Six check valves in each high-pressure water pump need a seat: 300,000 a year. Each valve lies in a 12 mm reamed pocket, 13 mm deep. The seat gets 5 mm of that depth, and a cage with poppet and spring takes the other 8 mm.

In three valves the seat lies at the pocket's mouth, against a flat face with a 6 mm hole. There the bore is widened to 15.5 mm for 1.15 mm, then tapers from 12.8 mm to 12 mm by 1.84 mm. In the other three it lies on the pocket's floor, round a 7 mm hole.

The poppet is a flat steel disc, 7.5 mm in diameter, lifting 1.5 mm. Closed, it holds 190 bar, and nothing may leak round the seat. Flow peaks at 8.6 L/min. The medium is tap water.

The seat is a ring of 303 stainless, turned from bar in two chuckings. It resists tap water and machines well.

The 5.5 mm bore gives 143 cm³/s / 23.8 mm² = 6 m/s at the peak. The poppet's lift opens π × 5.5 × 1.5 = 26 mm², so neither passage throttles the other. The poppet rests on a land from 5.5 to 7.5 mm: at most 840 N on 20 mm², or 41 MPa.

An O-ring in a groove, 9.6 mm in diameter and 1.9 mm wide, seals the outside. Pressure drives it toward the end away from the poppet. The land there is 2.3 mm long, so at the pocket's mouth it reaches past the taper at 1.84 mm and backs the ring in the true bore. The other land needs only 0.8 mm. Both are 11.95 mm in diameter; the small gap matters, as the ring has no back-up washer.

The part in OpenSCAD (millimetres):

```openscad
// Valve seat.

$fn = 96;

RING_GROOVE = [9.6, 2];
VALVE_SEAT_H = 5;
VALVE_SEAT = [[11.95, 2.3], [RING_GROOVE[0], 1.9], [11.95, 0.8]]; // the long land backs the ring beyond the pocket's lead-in

land = VALVE_SEAT[0][0];
land_h = VALVE_SEAT[0][1];
groove = VALVE_SEAT[1][0];
groove_h = VALVE_SEAT[1][1];
rim = VALVE_SEAT[2][0];
rim_h = VALVE_SEAT[2][1];

bottom_chamfer = 0.3;
top_chamfer = 0.2;
bore = 5.5;
eps = 0.01;

module body() {
    rim_z = land_h + groove_h;
    top_z = rim_z + rim_h;
    rotate_extrude()
        polygon([
            [0, 0],
            [land / 2 - bottom_chamfer, 0],
            [land / 2, bottom_chamfer],
            [land / 2, land_h],
            [groove / 2, land_h],
            [groove / 2, rim_z],
            [rim / 2, rim_z],
            [rim / 2, top_z - top_chamfer],
            [rim / 2 - top_chamfer, top_z],
            [0, top_z]
        ]);
}

difference() {
    body();
    translate([0, 0, -eps])
        cylinder(d = bore, h = VALVE_SEAT_H + 2 * eps);
}
```
